- Backbone of a 130 kg field rover: joins steering post, rear crank and tilting deck.
- Datum: steering axis, at the part's mid-height; x forward.
- Steering: a 20 mm post passes upright at x 0. Bearing housings above and below centre on 24.95 mm pilots, 2 mm high. Side cheeks reinforce this place.
- Crank plates: one each side, 40 mm apart, located by 8 mm cross dowels at x −688 and −520.
- Deck pivots on top: ends at x 428 and −1,608, and one at x −725. Their 8 mm dowels are at x 352, −1,532 and −801.
- Actuator foot below, with an 8 mm dowel, at x −1,568. It pulls 2.1 kN forward, 78 mm below the datum, and 0.22 kN down; bumps triple both.
- A tail bracket is fixed to the rear end.
- Conduits and small units will be added along it.
- Height available: 100 mm. Outdoors; two a year.

So many neighbours along one beam call for a slotted profile: nuts slide to any place, and only what must be located needs a hole. I saw 2,036 mm of 40 × 80 mm profile in 6063-T6. Its width fits between the crank plates, and it stands on edge for bending.

The actuator bends it most just behind the crank plates: 2,100 N × 78 mm + 220 N × 856 mm = 352 Nm. With a section modulus of about 16,000 mm³ that is 22 MPa, or 66 MPa in a bump, well below yield.

A reamed 25 mm hole lets the post through with 2.5 mm to spare. It also centres both pilots, which lines up the bearings.

The two cross holes are reamed for a press fit, so that both crank plates line up on the same dowels. Four blind 8 mm holes, 28 mm deep, locate the deck pivots and the actuator's foot. The rear end has two M8 threads in its cores for the bracket.

The part in CadQuery (millimetres):

```python
"""Spine."""

import cadquery as cq

CRANK_X = -688
TAP_DRILL = {3: 2.5, 4: 3.3, 5: 4.2, 6: 5, 8: 6.8}
DOWEL_D = 8
PIN_PRESS = 0.03
SPINE_REAR, SPINE_FRONT, SPINE_W, SPINE_H = -1608, 428, 40, 80
SPINE_CORE, POST_HOLE = 20, 25
SLOT_W = 8.2
SLOT_LIP = 2.2
PLATE_BOLT_X = 168
CLEVIS_L = 80
BLOCK_DOWEL = -76
DECK_L = 2140
RAIL = 30
DECK_X = (SPINE_REAR + SPINE_FRONT) / 2
END_RAIL = (DECK_L - RAIL) / 2
SPINE_L = SPINE_FRONT - SPINE_REAR

DOWEL_HOLE = DOWEL_D - PIN_PRESS


def rear():
    return cq.Workplane("YZ", origin=(SPINE_REAR, 0, 0))


def slot(face, wide, depth, rib):
    """A slot's outline in a face that lies `face` from the profile's core, toward +x. Ribs run from the core to the corners."""
    half = [(face + 1, SLOT_W / 2), (face - SLOT_LIP, SLOT_W / 2), (face - SLOT_LIP, wide), (wide + rib, wide), (face - depth, face - depth - rib)]
    return [*half, *((x, -y) for x, y in half[::-1])]


def spine_profile():
    cores = [(0, -SPINE_CORE), (0, SPINE_CORE)]
    profile = rear().rect(SPINE_W, SPINE_H).extrude(SPINE_L).edges("|X").fillet(3)
    profile = profile.cut(rear().pushPoints(cores).circle(TAP_DRILL[8] / 2).extrude(SPINE_L))

    groove = rear().polyline(slot(SPINE_W / 2, 11, 13, 1.7)).close().extrude(SPINE_L)
    for s in (-1, 1):
        for angle in (0, s * 90, 180):
            profile = profile.cut(groove.rotate((0, 0, 0), (1, 0, 0), angle).translate((0, 0, s * SPINE_CORE)))

    quarter = [(17.8, 6.8), (11.5, 6.8), (4.7, 13.6)]
    half = [*quarter, *((-x, y) for x, y in quarter[::-1])]
    profile = profile.cut(rear().polyline([*half, *((-x, -y) for x, y in half)]).close().extrude(SPINE_L))

    corners = rear().rarray(SPINE_W - 9, SPINE_H - 9, 2, 2).rect(5, 5).extrude(SPINE_L).edges("|X").fillet(1.5)
    return profile.cut(corners)


CORE_TAP, DOWEL_DEPTH = 20, 28
PIVOT_BLOCKS = [(SPINE_FRONT, 1), (SPINE_REAR, -1), (CRANK_X + SPINE_FRONT - DECK_X - END_RAIL, 1)]  # the deck pivots: place, and the way each one faces along x
PITCH_FOOT_X = SPINE_REAR + CLEVIS_L / 2
SPINE_DOWELS = [*((x + way * BLOCK_DOWEL, 1) for x, way in PIVOT_BLOCKS), (PITCH_FOOT_X, -1)]  # place, and top or underside
PLATE_DOWELS = [0, PLATE_BOLT_X]

spine = spine_profile()
spine = spine.cut(cq.Workplane("XY").circle(POST_HOLE / 2).extrude(SPINE_H, both=True))
spine = spine.cut(rear().pushPoints([(0, -SPINE_CORE), (0, SPINE_CORE)]).circle(4).extrude(CORE_TAP))
for x, up in SPINE_DOWELS:
    spine = spine.cut(cq.Workplane("XY", origin=(x, 0, up * SPINE_H / 2)).circle(DOWEL_D / 2).extrude(-up * DOWEL_DEPTH))
spine = spine.cut(
    cq.Workplane("XZ").pushPoints([(CRANK_X + x, 0) for x in PLATE_DOWELS]).circle(DOWEL_HOLE / 2).extrude(SPINE_W, both=True)
)

result = spine
```
